This is the finger-side handle of one-hand sheet-metal snips, used outdoors in gloves. Positions are from the hinge rivet's axis: x toward the grip, y toward the fingers.

- Hinge rivet at (0, 0), 6.5 mm shank, through both sides.
- Blade pin at (29, 15): 6.5 mm shank, with a 4.5 mm tenon at the far side. Its two ends bear 15 mm apart.
- The blade's tail turns on that pin. Its end is 10 mm thick, with a 7 mm radius.
- At the hinge, a spring coil on a 10.4 mm long sleeve sits inside the handle. The other handle's ears pass outside, 16 mm apart.
- Wide open, the back of the blade's tail reaches about (18, 29) and must be stopped there.
- The hand squeezes with up to 400 N at x = 130, which puts 2.4 kN on the blade pin.
- The handle may reach x = 185.
- Plain two-part dies only; 20,000 a year.

The handle has to hold a pin on both sides of a 10 mm tail and stay light, so it is a channel pressed from 2 mm C45. At 15 mm outside and 11 mm inside, it clears the tail and sleeve within and the other ears without.

The grip is most stressed near x = 85, where 400 N gives 18 N·m and about 170 MPa. Generous radii along the back suit both the press and the hand. Shallow scallops locate the fingers, and the end turns outward so the hand can't slide off.

Flat ears of 9.5 mm radius surround the hinge holes. The front edge of the channel is cut to land on the blade's tail and end the opening. Holes are pierced after forming, so both walls line up: 6.65 mm for the shanks and 4.65 mm for the tenon. The steel is then hardened, tempered and powder coated against rain, with the holes plugged.

CAD program (FreeCAD, mm):

```python
"""Lower handle."""

from math import sin, tan
import FreeCAD as App
import Part
from FreeCAD import Vector

HINGE_X = 30  # hinge rivet, measured from the blades' pivot bolt with the jaws shut
PIN_X, PIN_Y = 59, 15  # blade pin, from the same bolt; PIN below is from the hinge rivet, the part's origin
SHEET, WIDTH, BACK_R, DEPTH = 2, 15, 6, 25
EAR_R, EAR_ANGLE, EAR_L, CROOK_R = 9.5, 38, 32, 8
MOUTH = [(17.5, 25, 0), (19, 34, 0)]  # its two inside corners land on the blade's tail when the jaws are wide open
LOWER_BACK = [(-15, 37.5, 0), (76, 23, 30), (85, 20.7, 15), (92, 22, 15), (102.5, 20, 15), (113, 25.5, 12), (124.5, 24.5, 15),
              (137, 31.3, 15), (144.5, 32.8, 10), (150, 37.5, 7), (165, 31.5, 0)]
LOWER_RIM = [(155.5, 44, 0), (152.5, 28.2, 10), (133, 19.3, 100), (95, 8.8, 50), (58, 10.5, 200), (15, 7.8, 0)]
RIVET_D = 6.5
WALL_PLAY = 0.15
TENON_D = 4.5
PIN = (PIN_X - HINGE_X, PIN_Y)


def outline(corners):
    """Straight lines joined by tangent arcs, closed; the first corner is sharp."""
    points = [Vector(x, y, 0) for x, y, _ in corners]
    edges = []
    last = points[0]
    for i in range(1, len(corners)):
        corner, r = points[i], corners[i][2]
        if r == 0:
            edges.append(Part.LineSegment(last, corner).toShape())
            last = corner
            continue
        before = (points[i - 1] - corner).normalize()
        after = (points[(i + 1) % len(points)] - corner).normalize()
        half = before.getAngle(after) / 2
        start = corner + before * (r / tan(half))
        middle = corner + (before + after).normalize() * (r / sin(half) - r)
        end = corner + after * (r / tan(half))
        edges.append(Part.LineSegment(last, start).toShape())
        edges.append(Part.Arc(start, middle, end).toShape())
        last = end
    edges.append(Part.LineSegment(last, points[0]).toShape())
    return Part.Face(Part.Wire(edges))


def extrude_both(face, distance):
    """Extrude a face in the XY plane by the distance to either side."""
    return face.translated(Vector(0, 0, -distance)).extrude(Vector(0, 0, 2 * distance))


def channel(back, inset):
    """All that lies within a handle's outside (inset 0) or its inside (inset SHEET)."""
    profile = outline(back + [(back[-1][0], -DEPTH, 0), (back[0][0], -DEPTH, 0)])
    if inset:
        profile = profile.makeOffset2D(-inset, 2)  # 2: sharp corners
    body = extrude_both(profile, WIDTH / 2 - inset)
    back_edges = [e for e in body.Edges if e.CenterOfMass.y > 0 and e.BoundBox.XLength > 0.01]
    return body.makeFillet(BACK_R - inset, back_edges)


def handle_plan(rim):
    """A wall's trimmed outline, with its ear."""
    ear_end = Part.makeCylinder(EAR_R, 2 * WIDTH, Vector(0, 0, -WIDTH))
    ear = Part.makeBox(EAR_L, 2 * EAR_R, 2 * WIDTH, Vector(0, -EAR_R, -WIDTH)).fuse(ear_end).removeSplitter()
    ear.rotate(Vector(0, 0, 0), Vector(0, 0, 1), EAR_ANGLE)
    plan = extrude_both(outline(MOUTH + rim), WIDTH).fuse(ear).removeSplitter()
    pin = Vector(*PIN, 0)
    upright = [e for e in plan.Edges if e.BoundBox.ZLength > WIDTH]
    crook = min(upright, key=lambda e: (e.CenterOfMass - pin).Length)
    return plan.makeFillet(CROOK_R, [crook])


def wall_holes():
    """(x, y, z on the outside, diameter). A rivet's tenon goes through the outermost far wall; the lower handle is drawn far side up."""
    wall, shank, tenon = WIDTH / 2, RIVET_D + WALL_PLAY, TENON_D + WALL_PLAY
    return [(0, 0, -wall, shank), (0, 0, wall, shank), (*PIN, -wall, shank), (*PIN, wall, tenon)]


pressing = channel(LOWER_BACK, 0).cut(channel(LOWER_BACK, SHEET)).common(handle_plan(LOWER_RIM))
for x, y, z, size in wall_holes():
    pressing = pressing.cut(Part.makeCylinder(size / 2, 3 * SHEET, Vector(x, y, z - 1.5 * SHEET)))

result = pressing.removeSplitter()
Part.show(result)
```
